Two of these per pressure cooker, 600,000 a year, join moulded handles to a pot wall of 1.2 mm stainless steel, 111.2 mm in outside radius. Each stays fixed to the wall for good, hidden in a handle's socket; an M5 screw from below, 122 mm from the pot's axis, draws the handle against its underside and reaches 5.2 mm above that face. The socket leaves 24.5 mm of width and 19.8 mm of height above the underside, out to 134.5 mm from the axis, and 47.5 mm of width next to the wall, out to 115.5 mm. The worst load is 100 N upward on the handle, 205 mm from the axis, in heat and damp.

The load bends the root with 100 × (205 − 115) = 9 N·m. A channel in 2.5 mm stainless 304, 24 mm wide and 19.5 mm high, has a section modulus of about 430 mm³, so it sees only 21 MPa. It comes complete from a progressive die.

The weak place is the joint to the thin wall. Two tabs turn outward from the channel's sides, each 13.5 mm high and reaching 22.5 mm from the centre line. They are set at 8 degrees so that they lie tangent to the round pot and can be projection welded flat. A plain tab would touch the wall along a line 13.5 mm high and spread the welding current over it, so each has two projections on its pot side, one above the other, 4 mm across and 1 mm high, struck in the same die. These melt down in the weld, and the tabs come to rest on the wall. I estimate stresses near annealed yield in them at full load, so this needs a load test.

For the screw, a collar is drawn up 1.5 mm from the floor. With the sheet it gives 4 mm of M5 thread, five turns, without a separate nut in a closed socket.

The part in OpenSCAD (millimetres):

```openscad
// Handle bracket.

$fn = 96;

SHEET = 1.2;
POT_R = 110 + SHEET;
BRACKET_T = 2.5;
BRACKET_W = 24;
BRACKET_H = 19.5;
BRACKET_END = 134;
// weld tabs, tangent to the pot
TAB_ANGLE = 8;
TAB_END = 22.5;
TAB_Z = 6;
// weld projections, on the tab's flat clear of the bend
SPOT_D = 4;
SPOT_H = 1;
SPOT_Y = 18;
SPOT_ZS = [9.5, 16];
FIX_X = 122;
FIX_D = 5;
COLLAR_H = 1.5;
eps = 0.01;

function polar(r, angle) = r * [cos(angle), sin(angle)];

// Where a weld tab's face, out from the pot, crosses y.
function tab_x(y, out) = (POT_R + out - y * sin(TAB_ANGLE)) / cos(TAB_ANGLE);

// Points of an arc, both ends included.
function arc(centre, r, from, to) =
    let (n = ceil($fn * abs(to - from) / 360))
    [for (i = [0 : n]) centre + polar(r, from + (to - from) * i / n)];

BRACKET_START = tab_x(BRACKET_W / 2, BRACKET_T) + BRACKET_T * tan(45 - TAB_ANGLE / 2);

t = BRACKET_T;
outer = BRACKET_W / 2;
inner = BRACKET_W / 2 - BRACKET_T;

module channel() {
    corner = [outer - 2 * t, 2 * t];
    half = concat(
        arc(corner, 2 * t, 270, 360),
        [[outer, BRACKET_H], [inner, BRACKET_H]],
        arc(corner, t, 360, 270)
    );
    translate([BRACKET_START, 0, 0])
        rotate([90, 0, 90])
            linear_extrude(BRACKET_END - BRACKET_START)
                polygon(concat(half, [for (i = [len(half) - 1 : -1 : 0]) [-half[i][0], half[i][1]]]));
}

// Cones that point to the pot, with their bases out from the tab's inner face.
module spots(out) {
    for (z = SPOT_ZS)
        translate([tab_x(SPOT_Y, 0), SPOT_Y, z])
            rotate([0, -90, TAB_ANGLE])
                translate([0, 0, -out - eps])
                    cylinder(
                        h = SPOT_H + eps,
                        r1 = SPOT_D / 2 + eps * SPOT_D / 4 / SPOT_H,
                        r2 = SPOT_D / 4
                    );
}

module tab() {
    tip = [tab_x(TAB_END, 0), TAB_END];
    bend = [BRACKET_START, outer + t];
    wall_end = BRACKET_START + t; // runs into the channel's wall
    difference() {
        union() {
            translate([0, 0, TAB_Z])
                linear_extrude(BRACKET_H - TAB_Z)
                    polygon(concat(
                        [[wall_end, inner]],
                        arc(bend, 2 * t, 270, 180 + TAB_ANGLE),
                        [tip, tip + polar(t, TAB_ANGLE)],
                        arc(bend, t, 180 + TAB_ANGLE, 270),
                        [[wall_end, outer]]
                    ));
            spots(0);
        }
        // projections, struck from behind; they melt down as the tab is welded
        spots(t);
    }
}

module bracket() {
    channel();
    tab();
    mirror([0, 1, 0]) tab();
}

// drawn collar, tapped M5 as deep as a nut
module collar() {
    translate([FIX_X, 0, t - eps])
        cylinder(h = COLLAR_H + eps, d = FIX_D + t);
}

module bore() {
    translate([FIX_X, 0, -eps])
        cylinder(h = t + COLLAR_H + 2 * eps, d = FIX_D);
}

difference() {
    union() {
        bracket();
        collar();
    }
    bore();
}
```
